The 24 V power supply of a laboratory cabinet, 159 x 97 x 30 mm and 480 g, has fixing threads only in its underside, which can't be reached once the cabinet stands on its feet; this part lets a service engineer lift the supply out from above. From the supply's centre, its four M3 threads lie on a rectangle of 117 x 77 mm, and a screw that enters them by more than 2 mm can touch live parts; the shortest stock screw is 3 mm long. The cabinet's floor has two upright M4 studs, 89 mm to either side along the supply's length, and 7 mm holes under the four M3 threads; 120 are needed a year.

The supply is screwed to a plate on the bench, and the plate then drops over the two studs and is held by nuts from above. A flat laser-cut blank does this with no bends.

Its thickness is a safety dimension. With 1.5 mm sheet a 3 mm screw enters the supply by 1.5 mm, half a millimetre short of the limit; 1 mm sheet would use up the whole margin. The screw heads hang below the plate and lie in the floor's 7 mm holes, so the plate sits flat.

It is 97 mm wide like the supply and 196 mm long, which brings the stud holes 9.5 mm past the supply's ends and leaves room for nuts and a socket. Those holes are 6 mm, loose enough to drop on easily, while the M3 holes are 3.4 mm. Bare aluminium is enough in the dry cabinet.

CAD program (CadQuery, mm):

```python
"""Supply carrier."""

import cadquery as cq

T = 1.5  # steel and aluminium sheet
CLEAR = {3: 3.4, 4: 4.5, 5: 5.5, 8: 8.5}  # clearance holes, by thread
STUD_HOLE = {3: 5, 4: 6}
SUPPLY = (159, 97, 30)
SUPPLY_HOLES = (117, 77)
CARRIER_L, CARRIER_STUDS = 196, 178  # the plate that the supply lifts out on

carrier = (
    cq.Workplane("XY")
    .box(CARRIER_L, SUPPLY[1], T, centered=(True, True, False))
    .edges("|Z")
    .fillet(4)
    .faces(">Z")
    .workplane(origin=(0, 0, T))
    .rarray(*SUPPLY_HOLES, 2, 2)
    .hole(CLEAR[3])
    .faces(">Z")
    .workplane(origin=(0, 0, T))
    .rarray(CARRIER_STUDS, 1, 2, 1)
    .hole(STUD_HOLE[4])
)

result = carrier
```
